- Handle of the master switch on a walking robot's left flank; a finger must find it at once.
- Datum: the switch shaft's axis and the flank's outer face.
- Shaft: 6 mm, 4.5 across its flat, ending 8.6 mm off the flank, end tapped M2. The flat faces rearward, square to the lever. Bush and nut reach 3 mm off the flank.
- Throw: from 5° behind upright to 25° ahead. Detents hold 60 N mm.
- A leg may stop across the switch, 12.6 mm off the flank, hiding everything up to 5 mm above the axis.
- Ahead stands a block with its top edge 10 mm ahead of the axis and 10 mm above it, bevelled 0.8.
- A careless push: 20 N outward or inward on the tip.
- Number needed: 20 a year.

A leg can hide the switch, so the handle has to show above it. At 37 mm overall, its top stands at least 17 mm above the axis in both positions, 12 mm clear of the leg. At the tip the detent takes 60/18.5 = 3.2 N, easy for a finger.

The width is 9 mm. Thrown forward, the bar clears the bevelled block by about 0.6 mm, so it can't be much wider. Its outer face is 11.4 mm off the flank, 1.2 mm inside the leg.

The bar is 4 mm thick. A 20 N push on the tip gives 282 N mm at the hub's edge, under 15 MPa. A 4 mm deep hub behind it lengthens the flatted socket to 5.2 mm. A 1.4 mm web carries the screw, whose head is partly sunk.

It is solid PLA, bright orange, printed on its outer face with the hub upward.

The part in CadQuery (millimetres):

```python
"""Lever. The outer face lies at z = 0."""

import cadquery as cq

PLAY = 0.2
EDGE = 0.8
CLEAR = 2.4
HEAD_BORE = 4.4
LEAD_IN = 0.3
LEVER_L = 37
LEVER_W = 9
LEVER_T = 4
LEVER_HUB = 4
LEVER_SINK = 1.4
LEVER_WEB = 1.4
SHAFT_D = 6
SHAFT_FLAT = 4.5


def flatted_socket(d, across, depth, entry):
    """Socket for a shaft with one flat, round over the entry depth."""
    flat = (
        cq.Workplane("XY", origin=(across - d / 2, 0, entry))
        .box(d, 2 * d, depth, centered=(False, True, False))
    )
    return cq.Workplane("XY").circle(d / 2).extrude(depth).cut(flat)


lever = (
    cq.Workplane("XY")
    .slot2D(LEVER_L, LEVER_W, 90)
    .extrude(-LEVER_T)
    .faces(">Z")
    .edges()
    .chamfer(EDGE)
)

# Hub with a flatted socket for the switch's shaft
hub = (
    cq.Workplane("XY", origin=(0, 0, -LEVER_T))
    .circle(LEVER_W / 2 - 0.1)
    .extrude(-LEVER_HUB)
)
socket = flatted_socket(
    SHAFT_D + PLAY,
    SHAFT_FLAT + PLAY,
    LEVER_T + LEVER_HUB - LEVER_SINK - LEVER_WEB,
    0.5,
).translate((0, 0, -LEVER_T - LEVER_HUB))

lever = (
    lever.union(hub)
    .cut(socket)
    .faces("<Z")
    .edges(cq.selectors.RadiusNthSelector(0))
    .chamfer(LEAD_IN)
)
lever = (
    lever.faces(">Z")
    .workplane(origin=(0, 0, 0))
    .cboreHole(CLEAR, HEAD_BORE, LEVER_SINK)
)

result = lever
```
